The lock hook of a centrifuge's lid turns on this bush, which sits on a stud in a sheet-steel frame.

- Stud: M3, square to the frame.
- Hook: 3 mm stainless steel with a 5 mm hole, its back face 1.5 mm off the frame.
- Above the hook, a 7 mm washer and a lock nut are tightened fully; the hook must still swing freely through 10°.
- Load: 120 N across the axis from a tug on the locked lid. In normal use the lid's gasket pushes the lid up against the hook with about 16 N, and there are a few turns a day.
- No regular oiling; drips and 70% ethanol may reach it.
- 3,000 a year.

A tightened nut and a free hook go together only if the nut clamps something longer than the hook is thick. The journal is therefore 3.3 long and leaves the hook 0.3 mm of end play.

Brass runs on stainless steel without seizing and turns quickly from bar. Under the tug it bears 120 / (4.94 x 3) = 8 MPa, which is low.

A flange 10 across and 1.5 thick sets the hook's distance from the frame and keeps it from tilting. The journal is 4.94 for the 5 mm hole, enough play to turn dry, and the 3.2 bore slips over the stud.

CAD program (build123d, mm):

```python
"""Hook bush."""

from build123d import *

HOOK_LIFT = 1.5
HOOK_T = 3


def outline(points):
    """A face through corners (x, y), or (x, y, radius) where one is rounded."""
    with BuildSketch() as s:
        Polygon(*[p[:2] for p in points], align=None)
        for x, y, r in (p for p in points if len(p) == 3):
            fillet(s.vertices().sort_by_distance((x, y, 0))[0], r)
    return s.face()


def turned(points):
    return Solid.revolve(Plane.XZ * outline(points), 360, Axis.Z)


top = HOOK_LIFT + HOOK_T + 0.3
with BuildPart() as p:
    add(turned([(1.6, 0), (5, 0), (5, HOOK_LIFT), (2.47, HOOK_LIFT), (2.47, top), (1.6, top)]))

result = p.part
```
